Equipment is bolted to a helicopter's sandwich deck, and each bolt needs something solid to hold in. The deck has two 1.5 mm aluminium faces on a 20 mm foam core; both faces have an 11 mm hole at each bolt. The core can be opened to suit before the second face is bonded on.

From above comes an M10 × 25 bolt through an equipment foot 5 mm thick. Each unit weighs up to 7 kg, stands on two bolts and must survive 2.5 g. A fuel bladder lies 0.2 mm below the deck, so nothing may stand out underneath, and nobody can reach there with a spanner. Eight per aircraft, 40 a year.

With a bladder right under the deck there can be no nut below, so the thread has to be inside the panel. The insert is a plain ring, 20 mm long to fill the core exactly, and tapped M10 right through. The bolt reaches 18.5 mm into it and ends inside the panel.

The load of a unit is small: 7 kg at 2.5 g is about 170 N. The bolt's own clamping force decides the diameter. At 36 mm, the insert presses on about 870 mm² of face, so even 20 kN of clamping gives only 23 MPa; foam would crush. The same area takes the adhesive.

6061-T6 matches the aluminium faces, so there is no corrosion couple. It is turned from bar, with small chamfers.

The part in FreeCAD (millimetres):

```python
"""Deck insert."""

import FreeCAD as App
import Part
from FreeCAD import Vector

CORE = 20

outside = 36
bore = 10
edge = 0.5

piece = Part.makeCylinder(outside / 2, CORE).cut(Part.makeCylinder(bore / 2, CORE))
rims = [e for e in piece.Edges if isinstance(e.Curve, Part.Circle)]
piece = piece.makeChamfer(edge, rims)

result = piece
Part.show(result)
```
